- Covers the middle of a mower's height dial, hides its screw and gives the hand a smooth top.
- Datum: the dial's top rim; heights up, radii from its axis.
- Dial: rim from 29.2 to 31.5 mm radius at 0; recess inside it with its floor at −5.2 mm and the floor's underside at −7.5 mm. Under the floor there is free room out to the dial's wall at 29.7 mm radius.
- Two windows through the floor, on opposite sides: 10 mm wide, from 26.25 to 28.55 mm radius.
- Three ribs in the recess, 120° apart, the first 90° from a window: 2.4 mm thick, from 26.5 mm radius to the wall, tops at −1.4 mm.
- Screw head in the middle: 8 mm across, top at −1.7 mm.
- A fixed panel lies at −15.5 mm.
- Load: up to 2 N m if the hand grips only this part.
- Sun and rain. 40,000 a year.

This is a visible part in full sun, so it is ASA, injection moulded. It snaps on, so no fastener shows.

The top is a shallow dome, 6 mm high in the middle and 68 mm across, with a wall of about 2.3 mm. It rests on the dial's rim and overhangs it by 2.5 mm, which covers the joint and gives the fingers an edge. A short skirt of 29 mm radius centres it in the recess.

The hooks should not carry the hand's torque. Three slots, 2.6 mm wide, fit over the dial's ribs instead. At 2 N m each takes 2 / 0.028 / 3 = 24 N.

Two hooks, 9 mm wide, pass through the windows and catch 0.15 mm under the floor, with about 0.6 mm of overlap. The skirt is cut away beside them so they can bend. Their tips end at −10.7 mm, well above the panel. Slides in the mould form the catches.

The model, in CadQuery:

```python
"""Dial cap. Z is the dial's axis; the dial's top rim, from which the brief measures, is at z = DIAL_TOP, and the underside of its recess floor at z = STEM_TOP."""

import math
import cadquery as cq

STEM_TOP = 228


def slope(degrees):
    return math.tan(math.radians(degrees))


def rib(a, b, root, tip, thick=1.6, draft=0.6):
    """A drafted wall along X from x = a to x = b, so thick at its tip."""
    grow = abs(tip - root) * slope(draft)
    return (
        cq.Workplane("XY", origin=((a + b) / 2, 0, root))
        .rect(b - a + 2 * grow, thick + 2 * grow)
        .extrude(tip - root, taper=draft)
    )


def crown(start, end):
    """An arc that leaves its start level, along X."""
    return cq.Edge.makeTangentArc(cq.Vector(*start), cq.Vector(1, 0), cq.Vector(*end))


DIAL_TOP, CAP_HOOK_R, CAP_HOOK_W = 235.5, 28.5, 9

profile = (
    cq.Sketch()
    .edge(crown((2, 241.5), (33.9, 237.6)))
    .segment((33.9, 237.6), (34, DIAL_TOP))
    .segment((34, DIAL_TOP), (29.1, DIAL_TOP))
    .segment((29.1, DIAL_TOP), (29.05, 232.4))
    .segment((29.05, 232.4), (28.7, 231.8))
    .segment((28.7, 231.8), (27.6, 231.8))
    .segment((27.6, 231.8), (27.4, 236.6))
    .edge(crown((2, 239.2), (27.4, 236.6)))
    .segment((2, 239.2), (0, 239.2))
    .segment((0, 239.2), (0, 241.5))
    .segment((0, 241.5), (2, 241.5))
    .assemble()
    .vertices(cq.selectors.NearestToPointSelector((33.9, 237.6, 0)))
    .fillet(1.4)
)
part = cq.Workplane("XZ").placeSketch(profile).revolve(360, (0, 0, 0), (0, 1, 0))

# key slots, and two hooks that catch under the dial's deck
key = rib(53 / 2, 60 / 2, STEM_TOP + 1, DIAL_TOP - 1, 2.6)
for angle in (0, 120, 240):
    part = part.cut(key.rotate((0, 0, 0), (0, 0, 1), angle))

r, catch = CAP_HOOK_R, STEM_TOP - 0.15
gap = rib(r - 3, r + 3, STEM_TOP, DIAL_TOP, CAP_HOOK_W + 3, 1)
hook = rib(r - 1.3, r - 0.1, DIAL_TOP + 2, catch - 3, CAP_HOOK_W, 0.5).union(
    cq.Workplane("XZ")
    .polyline([(r - 0.5, catch), (r + 0.65, catch), (r + 0.6, catch - 0.7), (r - 0.5, catch - 2.8)])
    .close()
    .extrude((CAP_HOOK_W - 1) / 2, both=True)
)
for angle in (90, 270):
    part = part.cut(gap.rotate((0, 0, 0), (0, 0, 1), angle))
    part = part.union(hook.rotate((0, 0, 0), (0, 0, 1), angle))

result = part
```
